In a UV-C chamber, a glass lamp must be kept from fingers and from things pushed in too far, without losing much of its light. The lamp, 16 in diameter, runs across the chamber. Taking its axis as datum, the rear plate is 26 behind, the roof 28 above, the inner faces of its holders are at x = ±106.8 and the chamber's side walls at x = ±136. The holders reach 9 from the axis, above, below and in front. M3 screws through the plate at x = ±50, 36 below the axis, are there to be shared. In front, a swinging flap comes to within 74 of the plate. Allow for a knock of 10 N at the front edge. The guard leaves the chamber with plate and lamp; 200 a year will be made.

A single strip of 1 mm 304 stainless, bent twice, makes a basket under and in front of the lamp. Its foot lies flat on the plate, under the shared screws. It is laser cut, folded and passivated, since paint would age in this light.

It stands 48 mm out from the plate, which leaves 26 to the flap and 13 between lamp and metal. Its length of 268 leaves 2 at each side wall, and it passes 12 below and 12 in front of the holders. A basket that ended between the holders, 208 long, would leave 32 to each wall, and a finger could reach through its open ends, round a holder, to the lamp. The front wall stops 4 mm under the roof.

Nineteen slots, 9.5 wide at a pitch of 13, keep out an adult finger and open about two thirds of the width. They run on through the front bend, because a solid bend would throw a shadow onto whatever lies below. The bars left add up to 87.5 mm, so a knock spread along the whole top edge gives 10 × 45.5 / (87.5 / 6) = 31 MPa. One at a corner falls mostly on the end bar and the next three, 22.75 mm together: 10 × 45.5 / (22.75 / 6) = 120 MPa, still below the 210 MPa or so at which 304 yields.

The part in CadQuery (millimetres):

```python
"""Lamp guard. The rear plate's face is y = 0, and the front is toward -y; the lamp's axis is at y = -26, z = 46."""

import cadquery as cq

LINER, LINER_R = 1, 1  # the sheet's thickness and inside bend radius
M3_HOLE = 3.4
UV_LINER_W, UV_ROOF_Z = 272, 74  # the chamber's inside width, and its roof
LAMP_D, LAMP_ZS, LAMP_STAND = 16, (46, -112), 26  # T5 tubes with G5 caps; the guard is for the upper of the two
BALLAST_Z = 10
BALLAST_XS = (-50, 50)

low, reach, top, slots = LAMP_ZS[0] - LAMP_D - 6, LAMP_STAND + LAMP_D + 6, UV_ROOF_Z - 4, [k * 13 for k in range(-9, 10)]
bend = LINER_R + LINER  # the outside bend radius

guard = (
    cq.Workplane("YZ")
    .moveTo(0, BALLAST_Z - 8)
    .lineTo(0, low + LINER - bend)
    .tangentArcPoint((-bend, low + LINER), relative=False)
    .lineTo(bend - reach, low + LINER)
    .tangentArcPoint((LINER - reach, low + bend), relative=False)
    .lineTo(LINER - reach, top)
    .lineTo(-reach, top)
    .lineTo(-reach, low + bend)
    .tangentArcPoint((bend - reach, low), relative=False)
    .lineTo(-bend, low)
    .tangentArcPoint((-LINER, low + LINER - bend), relative=False)
    .lineTo(-LINER, BALLAST_Z - 8)
    .close()
    .extrude(UV_LINER_W / 2 - 2, both=True)  # past the holders, so that no finger gets round its ends
)

holes = (
    cq.Workplane("XZ")
    .pushPoints([(x, BALLAST_Z) for x in BALLAST_XS])
    .circle(M3_HOLE / 2)
    .extrude(4, both=True)
)
floor_slots = (
    cq.Workplane("XY", origin=(0, 0, low))
    .pushPoints([(x, -reach) for x in slots])
    .slot2D(2 * (reach - 7), 9.5, 90)
    .extrude(4, both=True)
)
front_slots = (
    cq.Workplane("XZ", origin=(0, -reach, 0))
    .pushPoints([(x, low) for x in slots])
    .slot2D(2 * (top - low - 7), 9.5, 90)
    .extrude(4, both=True)
)

result = guard.cut(holes).cut(floor_slots).cut(front_slots)
```
